Two hollow levers of a pair of pliers cross and turn through 25° on this screw, which also holds the end of a nipper blade between them. It passes through 5.0 mm holes in two outer cheeks, 14.2 mm over their outsides, two inner cheeks, 11 mm over theirs, all 1.5 mm thick, and the 3.1 mm blade, and carries up to about 5 kN across its axis. A bought thin nut, M4 × 0.5 and 2 mm high, must be able to draw the outer cheeks in by 0.15 mm to set the side play, while a flat screwdriver holds the screw, and must then never work loose in damp, dirty use; 20,000 a year.

The screw is both a bearing and the adjuster of the side play, so its shank must not bottom on the nut. I make the shank 13.7 mm long, 0.5 mm less than the cheeks measure over their outsides, which leaves the nut room to pull them in. After a 0.2 mm lead-in, 0.8 mm of it still bears in the far cheek.

The shank is ground to 4.97 mm. Even if one section took the whole 5 kN, the shear would be 5,000/19.4 = 260 MPa. It is case-hardened against wear.

C10C is cold-headed to a 7.6 mm domed head with a 1.2 mm slot, and the thread is rolled up to a short relief. Head and thread stay soft, because the last 0.4 mm stands out of the nut and is staked to 4.5 mm. That locks the nut without another piece. The screw is nickel plated against damp.

CAD program (OpenSCAD, mm):

```openscad
/* Main screw. */

$fn = 96;

SHEET = 1.5;
WIDTH = 11;
SIDE_PLAY = 0.1;  // a side as pressed; the main nut draws the outer cheeks in until 0.05 is left in all
STEP = SHEET + SIDE_PLAY;

// M4 x 0.5
hole = 5;
head = 7.6;
high = 2.8;
slot = 1.2;
grip = WIDTH + 2 * STEP;
take_up = 0.5;
thread = 4;
pitch = 0.5;
relief = 3.3;

HEAD_RIM = 0.7;
NUT_H = 2;
PIN_PLAY = 0.03;
LEAD_IN = 0.2;
STAKE_SPREAD = 0.5;
STAKE_H = 0.4;

shank_r = (hole - PIN_PLAY) / 2;
neck_r = relief / 2;
thread_r = thread / 2;
stake_r = thread_r + STAKE_SPREAD / 2;

// The z of the shank's end, of the thread's start and of the nut's outer face
shoulder = take_up - grip;
start = shoulder - pitch;
end = -grip - NUT_H;

// The domed head is level at the axis and falls to the rim
head_r = head / 2;
rise = high - HEAD_RIM;
dome = (head_r^2 + rise^2) / (2 * rise);
dome_angle = asin(head_r / dome);
dome_steps = 24;

module body() {
    rotate_extrude()
        polygon(concat(
            [for (i = [0 : dome_steps])
                let (a = dome_angle * i / dome_steps)
                [dome * sin(a), high - dome * (1 - cos(a))]],
            [
                [head_r, 0],
                [shank_r, 0],
                [shank_r, shoulder + LEAD_IN],
                [shank_r - LEAD_IN, shoulder],
                [neck_r, shoulder],
                [neck_r, start],
                [thread_r, start],
                [thread_r, end],
                [stake_r, end],
                [stake_r, end - STAKE_H],
                [0, end - STAKE_H]
            ]
        ));
}

difference() {
    body();
    translate([0, 0, high])
        cube([head, slot, high], center = true);
}
```
